The front of our wooden toy racer needs a sloping nose that spreads into a front wing. It also takes the first hit when the car meets a wall: 100 N straight back on its front edge.

The datum is the front axle's height above the floor, 18.5 mm, and its position along the car. The nose's mid-plane rises rearward at 24° and starts from a top edge 20 mm behind and 45.5 mm above the axle. Two 3 mm upright walls carry it from below as far as 25 mm ahead of the axle. Each has a tenon 5.5 mm long, 9.3 mm down the slope from the top edge and 11.1 mm from the centre line; the walls close forward at 7° each. The front tyres are 37 mm across and cover 44.5 to 56.5 mm from the centre line. Stay within 45 mm ahead of the axle and 60 mm either side. We build 20,000 a year, for dry use and assembly without glue.

A single flat plate can be both nose and wing, so I laser-cut it from 3 mm plywood.

Of the 100 N knock, 41 N presses down about 15 mm ahead of the walls, so friction must hold the tenons against about 16 N of lift. Along the slope, 91 N shears them at 91/(2 x 5.5 x 3) = 2.8 MPa. The mortises are 5.3 mm long, 0.2 mm under the tenons, and turned to follow the walls, so they grip without glue.

The plate is 37.6 mm wide at the top and narrows to about 29 mm before the wing. The wing spans 102 mm and lies well ahead of the tyres' front faces at its leading edge, so a flat wall meets the wing first. The plate passes at least 13 mm clear of the tyres. The front corners have a 3.5 mm radius and the leading edge a blunt, rounded point. The rear wing tips keep only 0.6 mm, so they need the sharp-edge test.

The part in build123d (millimetres):

```python
"""Nose, drawn flat.

The origin is the middle of the top edge, halfway through the plate; x runs across the car, y up the slope, z out of the upper face.
The plane NOSE gives its place in the car, with y from the front axle toward the rear and z from the floor, 18.5 mm below the axle.
"""

from math import asin, atan, cos, degrees, radians, sin, tan
from build123d import *

T = 3  # as gauged on each batch, 2.7 to 3.3: slots and tenon depths follow it, holes and tenon lengths don't
GRIP = 0.2  # a mortise is this much shorter than its tenon, and a skew slot bites this much at its edges
SIDES = (-1, 1)
DECK_Z = 38
SIDE_X, TOE = 9.7, 7
NOSE_Y, NOSE_H, NOSE_SLOPE = 20, 26, 24
NOSE_HALF, NOSE_L = 18.8, 65.3
NOSE_ROOT, NOSE_ROOT_R = (13.7, 41), 5
WING_KINK, WING_TIP, WING_CORNER = (43.7, 43.5), (51.2, 39.5), (49.5, 56.7)
NOSE_TENON_AT, NOSE_TENON = 9.3, 5.5
NOSE = Plane(origin=(0, NOSE_Y, DECK_Z + NOSE_H)).rotated((NOSE_SLOPE, 0, 0))


def side_x(y):
    """From the centre line to the middle of a side plate."""
    return SIDE_X + y * tan(radians(TOE))


def skew_slot(slope):
    """The width of a slot where a side plate crosses a plate of this slope (90: upright)."""
    skew = asin(sin(radians(slope)) * sin(radians(TOE)))
    return T / cos(skew) + T * tan(skew) - GRIP


def outline(corners):
    """A face through corners (x, y) or (x, y, radius)."""
    with BuildSketch() as sketch:
        with BuildLine():
            Polyline([c[:2] for c in corners], close=True)
        make_face()
        for x, y, radius in (c for c in corners if len(c) == 3):
            fillet(sketch.vertices().sort_by_distance((x, y, 0))[0], radius)
    return sketch.sketch


def symmetric(corners):
    """A face from the corners of its right half."""
    return outline([*corners, *((-x, *rest) for x, *rest in reversed(corners) if x)])


def side_mortises(plane, slope, at, length):
    """The two slots of a sloping plate that take the tenons of the side plates."""
    x = side_x(plane.from_local_coords((0, -at, 0)).Y)
    turn = degrees(atan(tan(radians(TOE)) * cos(radians(slope))))
    with BuildSketch() as sketch:
        with Locations(*(Location((s * x, -at), -s * turn) for s in SIDES)):
            Rectangle(skew_slot(slope), length - GRIP)
    return sketch.sketch


def down(x, y, *radius):
    return (x, -y, *radius)

with BuildPart() as nose:
    with BuildSketch():
        add(symmetric([down(0, NOSE_L, 30), down(*WING_CORNER, 3.5), down(*WING_TIP, 0.6), down(*WING_KINK), down(*NOSE_ROOT, NOSE_ROOT_R), (NOSE_HALF, 0, 0.5)]))
        add(side_mortises(NOSE, NOSE_SLOPE, NOSE_TENON_AT, NOSE_TENON), mode=Mode.SUBTRACT)
    extrude(amount=T / 2, both=True)

result = nose.part
```
